A small classroom rover rests its tail on a loose 12 mm steel ball. I need the piece that hangs from the tail and bears on the ball's top. A separate cap keeps the ball in.

Datum is the tail's underside, on the ball's vertical axis. Two 4.8 mm snap pins come down 8 mm to the left and right. They end 7.9 below the datum, and their lips catch at 7.3. The ball's top is at 15.7. The cap is a cup of 12.8 mm bore and 15.4 mm outside, with its rim at 7.9. It has a springy tongue at front and rear, each with a window 2.6 wide and 2.2 high that starts 1.6 below the rim. Your piece must fit into the cup and latch in those windows.

The ball pushes up with at most 3 N and turns in every direction, dry, on dusty floors. We build 5,000 a year.

The ball slides against this piece whenever the rover moves, so it is acetal, which runs dry on steel. It is injection moulded.

Two ears, 24.5 mm over their ends and 7.8 thick, take the pins in counterbored holes. A spigot then reaches 7.8 mm down into the cup, tapering from 12.6 to 12.2 mm. Its floor, 1.8 mm thick, rests on the ball.

A solid spigot would sink as it cools, so a slot of 9.6 x 6.8 mm is cored from above, leaving walls of 1.5 to 2.5 mm. The pin holes are only 8 mm from the axis, and the spigot would cover part of their lower mouths. Two round channels down its sides keep the mouths open for the mould.

At front and rear, barbs 2.2 wide stand 0.45 mm beyond the cup's bore radius. They are ramped below so that the cap pushes on, and flat above to hold it. The flat tops lie under the 14 mm flange between the ears, where neither half of the mould can release them, so two small slides form them from front and rear.

The model, in CadQuery:

```python
"""Caster holder. Two ears on the tail's pins, top at z = 0, and a hollow spigot with two barbs, whose floor rests on the ball.

z = 0 lies 0.1 below the tail's underside; x points forward.
"""

import math
import cadquery as cq

PITCH = 8
HOLE_D = 4.85
CBORE_D, CBORE_DEPTH = 6.2, 0.8
BEAM_T = 7.8
BRICK_GAP = 0.2  # between neighbours on the grid
PLAY = 0.2  # between mouldings, and behind a catch
DRAFT = 0.6
LEAD_IN = 0.4
WHEEL_D = 43
MOTOR_H = 10
ROOF_T = 1.2
EAR_W = 8.5
BALL_D = 12
CAP_BORE = 12.8
TONGUE_BAR = 1.6
BARB, BARB_W, BARB_L = 0.45, 2.2, 1.7
HOLDER_FLANGE_D, HOLDER_CORE, HOLDER_FLOOR = 14, (9.6, 6.8), 1.8
AXLE_Z = WHEEL_D / 2
MOTOR_DROP = ROOF_T + MOTOR_H / 2  # from the wheels' axis up to the tail's underside
UNDER = AXLE_Z + MOTOR_DROP  # the tail's underside, above the ground
SLOPE = math.tan(math.radians(DRAFT))


def pin_hole(length):
    """The room of a brick hole from z = 0 down, counterbored at both ends and drafted both ways from its waist."""
    waist = length / 2
    bore, seat = HOLE_D / 2, CBORE_D / 2
    end = bore + (waist - CBORE_DEPTH) * SLOPE
    near = [(0, 0), (seat + CBORE_DEPTH * SLOPE, 0), (seat, -CBORE_DEPTH), (end, -CBORE_DEPTH)]
    far = [(end, CBORE_DEPTH - length), (seat, CBORE_DEPTH - length), (seat + CBORE_DEPTH * SLOPE, -length)]
    return (
        cq.Workplane("XZ")
        .polyline([*near, (bore, -waist), *far, (0, -length)])
        .close()
        .revolve(360, (0, 0, 0), (0, 1, 0))
    )


CASTER_TOP = UNDER - BRICK_GAP / 2
BARB_AT = BEAM_T + TONGUE_BAR + PLAY  # below the holder's top


def holder_room():
    return cq.Workplane("XY").slot2D(*HOLDER_CORE).extrude(BALL_D + HOLDER_FLOOR - CASTER_TOP, taper=DRAFT)


depth, seat, barb = CASTER_TOP - BALL_D, (CAP_BORE - PLAY) / 2, CAP_BORE / 2 + BARB

ears = cq.Workplane("XY").slot2D(2 * PITCH + EAR_W, EAR_W, 90).extrude(-BEAM_T, taper=DRAFT)
flange = cq.Workplane("XY").circle(HOLDER_FLANGE_D / 2).extrude(-BEAM_T, taper=DRAFT)
spigot = cq.Workplane(obj=cq.Solid.makeCone(seat - PLAY, seat, depth - BEAM_T, pnt=cq.Vector(0, 0, -depth)))
catch = (
    cq.Workplane("XZ")
    .polyline([(seat - LEAD_IN, -BARB_AT), (seat - LEAD_IN, -BARB_AT - BARB_L), (barb, -BARB_AT - PLAY), (barb, -BARB_AT)])
    .close()
    .extrude(BARB_W / 2, both=True)
)
holder = ears.union(flange).union(spigot).union(catch).union(catch.mirror("YZ")).cut(holder_room())

clearance = cq.Workplane(
    obj=cq.Solid.makeCone(CBORE_D / 2 + 0.15, CBORE_D / 2 + 0.02, depth - BEAM_T + CBORE_DEPTH, pnt=cq.Vector(0, 0, -depth))
)
for y in (-PITCH, PITCH):
    holder = holder.cut(pin_hole(BEAM_T).translate((0, y, 0))).cut(clearance.translate((0, y, 0)))

result = holder
```
